Gear oil drips onto the top of a machine bed, right over a room where drive belts must stay dry. A flat cover of 2 mm steel closes the room's opening, and this piece seals the joint between cover and bed. Take the middle of the cover as datum: the opening runs from x = -48 to 56 mm and from y = -190 to 190 mm. M6 screws pass at x = -56 and 56 with y = -200 and 200, and at x = -56 with y = -67 and 67. A bracket's foot stands at x = 65 mm. Nothing has to pass through the opening in service. The yearly need is 60.

Oil decides the material: NBR, cut from 1 mm sheet. The outline is 128 x 416 mm with 6 mm corners, which stops 1 mm short of the bracket's foot.

That leaves a land of only 8 mm along one long side of the opening, against 16 mm on the other and 18 mm at the ends. A frame would have a limp 8 mm strip there, with no screw to hold it between the corners. Since nothing passes through the opening, I leave the sheet whole. It lies flat and can't creep into the room.

The sheet alone doesn't seal that side, though. The screws there stand 400 mm apart, against 134 mm at most on the other long side, and a 2 mm cover is too limp to press the rubber down between them. Oil could creep under it and reach the belts. So I lay the gasket on a 2 mm bead of oil-resistant liquid sealant. Even 134 mm is far for so thin a cover, so the bead runs right round the opening and passes each screw on the room's side. Only the underside needs it, as oil on top of a whole sheet finds no way into the room. The cover is screwed down while the bead is wet, and what squeezes out is wiped off, so that none gets under the bracket's foot. Each time the gasket is lifted, the bed is cleaned and the bead renewed.

Six holes of 6.6 mm clear the M6 screws. Their centres are 8 mm from the edges, so 4.7 mm of rubber remains outside each hole.

The part in build123d (millimetres):

```python
"""Belt room gasket. Cover and gasket keep the differential's oil off the belts. It is laid on a bead of liquid sealant round the opening."""

from build123d import *

PX, PY, PZ = Vector(1, 0, 0), Vector(0, 1, 0), Vector(0, 0, 1)
CUT = Mode.SUBTRACT
GASKET = 1
CLEARANCE = {5: 5.5, 6: 6.6, 8: 9, 10: 11, 12: 13.5, 16: 17.5, 20: 22, 24: 26}


def about(middle, width):
    return middle - width / 2, middle + width / 2


def grid(us, vs):
    return [(u, v) for u in us for v in vs]


def corners(size, inset):
    return grid(about(0, size[0] - 2 * inset), about(0, size[1] - 2 * inset))


BELT_ROOM_COVER = (128, 416)
BELT_ROOM_HOLES = corners(BELT_ROOM_COVER, 8) + grid((8 - BELT_ROOM_COVER[0] / 2,), (-67, 67))


def across(axis, at):
    """The sketch plane square to an axis. Its coordinates are the other two of x, y, z, in that order."""
    return {"x": Plane.YZ.offset(at), "y": Plane.XZ.offset(-at), "z": Plane.XY.offset(at)}[axis]


def pull(sketch, axis, span, mode):
    way = {"x": PX, "y": PY, "z": PZ}[axis]
    add(extrude(sketch, max(span) - min(span), dir=way, mode=Mode.PRIVATE), mode=mode)


def prism(axis, outline, span, r=0, mode=Mode.ADD):
    """An outline with corners of radius r, extruded over a span of the axis."""
    with BuildSketch(across(axis, min(span))) as section:
        Polygon(*outline, align=None)
        if r:
            fillet(section.vertices(), r)
    pull(section.sketch, axis, span, mode)


def block(xs, ys, zs, r=0, axis="z", mode=Mode.ADD):
    """A pad or pocket between limits; its edges along the axis have the radius r."""
    (u0, u1), (v0, v1), span = {"x": (ys, zs, xs), "y": (xs, zs, ys), "z": (xs, ys, zs)}[axis]
    prism(axis, [(u0, v0), (u1, v0), (u1, v1), (u0, v1)], span, r, mode)


def boss(axis, spots, d, span, mode=Mode.ADD):
    """Round bosses at one centre or a list of them."""
    with BuildSketch(across(axis, min(span))) as section:
        with Locations(*(spots if isinstance(spots, list) else [spots])):
            Circle(d / 2)
    pull(section.sketch, axis, span, mode)


def bore(axis, spots, d, span):
    boss(axis, spots, d, span, CUT)


def plate(size, thickness, holes, d=6, r=6):
    """A flat cover with its screw holes."""
    block(about(0, size[0]), about(0, size[1]), (0, thickness), r)
    bore("z", holes, CLEARANCE[d], (0, thickness))


thickness = GASKET

with BuildPart() as sheet:
    plate(BELT_ROOM_COVER, thickness, BELT_ROOM_HOLES)

result = sheet.part
```
